This plate holds a small servo motor in a robot's elbow, sets the tension of its toothed belt and closes the window that the motor passes through. With the motor's axis as datum and x along the belt, the window is 66 mm in x and 70 mm in y. Round it, a flat gasketed face has M4 threads at (±24, ±43) mm. The motor has a 60 mm square flange 7 mm thick, a 50 mm pilot and four M5 screws of 12 mm on a 70 mm circle, put in from the motor's side. It weighs 1.6 kg, and its belt drives with up to 110 N. The axis must shift 1.5 mm either way in x. The gear room behind must stay closed against dust at every setting. 300 a year are needed.

I make it from 5 mm S235 plate. Laser cutting gives the outline and slots, and the mill then bores the pilot's seat and taps the threads, since these place the motor. The M5 screws reach 12 - 7 = 5 mm into the plate, so its full thickness is thread, one screw diameter deep. Steel suits that short thread.

The four M4 slots are 4.5 mm wide and let the plate slide 1.5 mm each way along the belt. The screws clamp it once the belt is tight.

The outline is 80 x 98 mm. In x it laps the window by 7 mm a side, so 5.5 mm still covers the edge at the end of travel. In y it has to reach past the screws, and laps by 14 mm. The corners are rounded to 8 mm. Zinc plating keeps rust off the bored seat.

The model, in build123d:

```python
"""Roll motor plate."""

import math
from dataclasses import dataclass
from build123d import *

LEAD = 0.5
PITCH = {2.5: 0.45, 3: 0.5, 4: 0.7, 5: 0.8, 6: 1, 8: 1.25, 10: 1.5, 12: 1.75, 16: 2, 36: 1.5}
CLEARANCE = {2.5: 2.9, 3: 3.4, 4: 4.5, 5: 5.5, 6: 6.6, 8: 9, 10: 11, 12: 13.5, 16: 18}


@dataclass(frozen=True)
class Servo:
    """Catalogue sizes of an AC servo motor with shaft seal, brake and absolute encoder; it is rated at 3000 rpm, and runs up to 5000."""
    side: int
    length: int
    flange: int
    pilot: int
    pcd: int
    screw: int
    shaft: int
    reach: int
    grams: int
    name: str


ROLL_SERVO = Servo(60, 118, 7, 50, 70, 5, 14, 30, 1600,
                   "AC servo motor 400 W 200 V 1.27 N m 3000 rpm, 24 V brake 1.5 N m, thermistor, 23-bit absolute encoder, flying leads")


def plane(origin, z, x=None):
    return Plane(origin, x_dir=x or ((0, 1, 0) if z[0] else (1, 0, 0)), z_dir=z)


def up(z, x=0, y=0):
    return plane((x, y, z), (0, 0, 1))


def polar(r, angle):
    return (r * math.cos(math.radians(angle)), r * math.sin(math.radians(angle)))


def ring(count, pcd, start=0):
    return [polar(pcd / 2, start + 360 * k / count) for k in range(count)]


def corners(x, y):
    return [(x, y), (-x, y), (-x, -y), (x, -y)]


def oblong(x0, x1, y0, y1, r):
    return [(x1 - r, y0 + r, r), (x1 - r, y1 - r, r), (x0 + r, y1 - r, r), (x0 + r, y0 + r, r)]


def hull(circles, z=0):
    """The outline that runs anticlockwise round circles (x, y, r); a negative r is a hollow curve."""
    if len(circles) == 1:
        return Wire.make_circle(circles[0][2], up(z, *circles[0][:2]))
    normals = []
    for (xa, ya, ra), (xb, yb, rb) in zip(circles, circles[1:] + circles[:1]):
        normals.append(math.atan2(yb - ya, xb - xa) - math.acos((ra - rb) / math.hypot(xb - xa, yb - ya)))
    spot = lambda c, a: Vector(c[0] + c[2] * math.cos(a), c[1] + c[2] * math.sin(a), z)
    edges = []
    for k, circle in enumerate(circles):
        a, b = normals[k - 1], normals[k]
        sweep = (b - a) % math.tau if circle[2] > 0 else -((a - b) % math.tau)
        edges.append(Edge.make_three_point_arc(spot(circle, a), spot(circle, a + sweep / 2), spot(circle, b)))
        edges.append(Edge.make_line(spot(circle, b), spot(circles[(k + 1) % len(circles)], b)))
    return Wire(edges)


def contour(points):
    """A closed outline through points (x, y), or (x, y, radius) where the corner is rounded."""
    face = Face(Wire.make_polygon([(p[0], p[1], 0) for p in points]))
    for x, y, r in (p for p in points if len(p) == 3):
        face = face.fillet_2d(r, [min(face.vertices(), key=lambda v: math.hypot(v.X - x, v.Y - y))])
    return face


def spun(profile, at=Plane.XY):
    """A profile (radius, height) revolved about the normal of a face."""
    return Solid.revolve(contour(profile).moved(Plane.XZ.location), 360, Axis.Z).moved(at.location)


@dataclass(frozen=True)
class Bore:
    """A bore from the face at its mouth; cored is its size in the casting, above the stock over its mouth, slope the lead-in's angle to the axis."""
    name: str
    at: Plane
    d: float
    depth: float
    cored: float = 0
    fit: bool = True
    above: float = 0
    lead: float = LEAD
    slope: int = 45

    def solids(self):
        r, lead = self.d / 2, self.lead * (self.fit and not self.above)
        mouth = [(r, -round(lead / math.tan(math.radians(self.slope)), 3)), (r + lead, 0)] if lead else [(r, self.above)]
        return [spun([(0, -self.depth), (r, -self.depth), *mouth, (0, self.above)], self.at)]


@dataclass(frozen=True)
class Holes:
    """Drilled holes: plain, flat (a spot face or counterbore), reamed, or tapped to a depth."""
    name: str
    at: Plane
    points: list
    d: float
    depth: float
    thread: float = 0
    through: bool = False
    flat: bool = False
    reamed: bool = False
    above: float = 0
    point: float = 140

    @property
    def drill(self):
        return round(self.d - PITCH[self.d] + 0.01, 1) if self.thread else self.d

    def solids(self):
        r, core = self.d / 2, self.drill / 2
        if self.through or self.flat:
            end = [(r, -self.depth), (0, -self.depth)]
        else:
            end = [(r, -self.thread), (core, -self.thread)] * bool(self.thread) + [(core, -self.depth),
                                                                                   (0, -self.depth - core / math.tan(math.radians(self.point / 2)))]
        hole = spun([(0, self.above), (r, self.above), *end])
        return [hole.moved(self.at.location * Pos(*point)) for point in self.points]

    def listed(self):
        """These threads, as a bought unit declares them."""
        return [{"male": False, "d": self.d, "pitch": PITCH[self.d], "from": tuple(self.at.from_local_coords((*point, 0))),
                 "to": tuple(self.at.from_local_coords((*point, -self.thread)))} for point in self.points]


def tapped(name, at, points, d, thread, through=False, above=0):
    return Holes(name, at, points, d, thread if through else thread + math.ceil(2 * PITCH[d]), thread, through, above=above)


def machine(cuts):
    """Takes the cuts from the piece that is being built."""
    for cut in cuts:
        add(cut.solids(), mode=Mode.SUBTRACT)


ROLL_EARS = corners(24, 43)
PLATE_THICK = 5
ROLL_PLATE = oblong(-40, 40, -49, 49, 8)  # it closes the motor's window wherever its slots set it


def motor_plate_cuts(servo):
    return [Bore("motor seat", up(PLATE_THICK), servo.pilot, PLATE_THICK + 0.5, servo.pilot - 3),
            tapped("motor screw", up(PLATE_THICK), ring(4, servo.pcd, 45), servo.screw, PLATE_THICK, through=True)]


outline = ROLL_PLATE
ears = ROLL_EARS
servo = ROLL_SERVO

with BuildPart() as plate:
    with BuildSketch():
        add(Face(hull(outline)))
        with Locations(*ears):
            SlotCenterToCenter(3, CLEARANCE[4], mode=Mode.SUBTRACT)
    extrude(amount=PLATE_THICK)
    machine(motor_plate_cuts(servo))

result = plate.part
```
